Each suction cup of a sheet gripper hangs on a stainless stem, 13.9 mm in diameter, that slides 10 mm up and down; this part guides it in an aluminium bar 20 mm thick with a 20 mm reamed hole. From the bar's top face, a retaining ring on the stem comes to rest 4 mm above and carries up to 300 N downward. With the cup pushed in, the stem's 28 mm shoulder stops 32 mm below. A spring of 21.8 mm inside diameter surrounds whatever projects under the bar. While the robot swings, the cup's lip, 47 mm below the guide's end, is pushed sideways with 50 N. There is fine wood dust and no regular greasing; 480 are needed each year.

Sliding on stainless steel with little grease points to phosphor bronze, turned and bored in one chucking so that bore and seat run true.

The guide is 36 mm long, from the retaining ring's rest to the shoulder's stop. Over that length, 50 N at the lip gives 50 x (47 + 36) / 36 = 115 N at the lower edge, which is light for bronze. The 14 mm bore leaves 0.1 mm of play before the guide is pressed in. The 0.06 mm of interference then closes its upper 10 mm by about 0.03 mm, so about 0.07 mm is left there, and the stem still slides freely.

A flange 26 mm across and 4 mm thick lies on top of the bar. The pull of the cup presses it down, so the press fit never carries the sheet. Only the upper 10 mm grip the hole, at 20.06 mm. Below, the diameter drops to about 19.5 mm, which lets the guide start straight by hand and leaves more than 1 mm all round to the spring.

CAD program (OpenSCAD, mm):

```openscad
// Stem guide.

$fn = 96;

CUP_BAR_T = 20;
GUIDE_OD = 20;
GUIDE_L = 32;
GUIDE_FLANGE = 4;
STEM_D = 14;

module stem_guide() {
    r = GUIDE_OD / 2 + 0.03;
    bore = STEM_D / 2;
    rotate_extrude()
        polygon([
            [bore, -GUIDE_L],
            [r - 0.8, -GUIDE_L],
            [r - 0.3, 0.5 - GUIDE_L],
            [r - 0.3, -CUP_BAR_T / 2 - 1],
            [r, -CUP_BAR_T / 2],
            [r, 0],
            [13, 0],
            [13, GUIDE_FLANGE],
            [bore + 0.3, GUIDE_FLANGE],
            [bore, GUIDE_FLANGE - 0.3]
        ]);
}

stem_guide();
```
